- Stops the gearbox of a wash cart from turning with the axle it sits on, and gives a hold for hauling the cart out backward.
- Datum: the axle's centre. The gearbox has a flat side face with two M8 threads, 51 mm behind the axle, one 51 mm above it and one 51 mm below. A round boss, 62 mm across and 3 mm proud, surrounds the axle there.
- The chassis's rear cross member is a 50.8 mm square tube, centred 147.7 mm behind the axle and 61.9 mm above it. It can be reached from its end before the chassis is closed.
- Torque: 150 N m peak.
- Haulage: 900 N straight back, by a rope or wire hook that needs a 20 mm eye. The pull should act near axle height, so that it can't rear the cart.
- Alkaline wash water.
- 24 a year.

All these points lie in one upright plane, so a flat 4 mm plate of 304 does both jobs, laser-cut with no folds.

The plate has a square window, 0.3 mm larger than the cross member. It is threaded on from the tube's end and welded all round, so the load goes into all four walls and not into one flat. About 12 mm of plate or more surrounds the window.

The front edge stays 34 mm from the axle, 3 mm clear of the gearbox's boss. Two 9 mm holes take the bolts. Each is 72 mm from the axle, so 150 N m puts 150 / (2 x 0.072) = 1040 N on a bolt, about 33 MPa of bearing pressure on the plate.

The eye is 200 mm behind the axle and only 32 mm above it. With at least 12 mm of metal on each side, 900 N gives no more than 900 / (2 x 12 x 4) = 9.4 MPa there.

CAD program (OpenSCAD, mm):

```openscad
// Torque plate. Keeps the gearbox from turning with the axle, and is welded all round the rear cross member. Its eye takes the tethers' strain wire,
// so that a snag pulls at the height of the axle and can't rear the cart, and a rope to drag it out by. Origin on the axle

$fn = 96;

TUBE = 50.8;
TUBE_R = 3.5;
PLATE = 4;
CLEAR_8 = 9;  // clearance hole of an M8 screw
AXLE_Y = 436.5;
PILLOW_H = 36.5;
GEAR_HALF = 72;
GEAR_BOLT = 51;
CHASSIS_Y = 609.6;
// torque plate: its front edge behind, its foot below the axle
TORQUE_FRONT = 34;
TORQUE_DROP = 66;
// its ring round the cross member; the eye, behind and above the axle
TORQUE_BAND = 12;
TOW_EYE = [200, 32];
TOW_EYE_D = 20;

SIDES = [1, -1];

front = CHASSIS_Y - TUBE - AXLE_Y;
top = PILLOW_H + TUBE + TORQUE_BAND;
eye_x = TOW_EYE[0];
eye_y = TOW_EYE[1];
boss = TOW_EYE_D / 2 + TORQUE_BAND;

function xy(p) = [p[0], p[1]];

// The arc of radius r that rounds corner p between its neighbours a and b.
function corner(a, p, b, r) =
    let (
        d = (p - a) / norm(p - a),
        e = b - p,
        heading = atan2(d[1], d[0]),
        turn = atan2(cross(d, e), d * e),
        side = sign(turn),
        centre = p - d * r * tan(abs(turn) / 2) + side * r * [-d[1], d[0]],
        steps = ceil(abs(turn) / 360 * $fn)
    )
    [for (k = [0 : steps])
        let (angle = heading - side * 90 + turn * k / steps)
        centre + r * [cos(angle), sin(angle)]];

// A face from its corners; the third number rounds that corner.
module rounded_polygon(points) {
    n = len(points);
    polygon([
        for (i = [0 : n - 1])
            each corner(xy(points[(i + n - 1) % n]), xy(points[i]), xy(points[(i + 1) % n]), points[i][2])
    ]);
}

module rounded_square(size, r) {
    offset(r = r)
        square(size - 2 * r, center = true);
}

linear_extrude(PLATE)
    difference() {
        rounded_polygon([
            [TORQUE_FRONT, -TORQUE_DROP, 8],
            [GEAR_HALF, -TORQUE_DROP, 8],
            [front, eye_y - boss, 20],
            [eye_x + boss, eye_y - boss, 20],
            [eye_x + boss, eye_y + boss, 20],
            [front + TUBE + TORQUE_BAND, top, 12],
            [front - TORQUE_BAND, top, 12],
            [TORQUE_FRONT, TORQUE_DROP + 2, 8]
        ]);
        translate([front + TUBE / 2, PILLOW_H + TUBE / 2])
            rounded_square(TUBE + 0.3, TUBE_R);
        translate(TOW_EYE)
            circle(d = TOW_EYE_D);
        for (s = SIDES)
            translate([GEAR_BOLT, s * GEAR_BOLT])
                circle(d = CLEAR_8);
    }
```
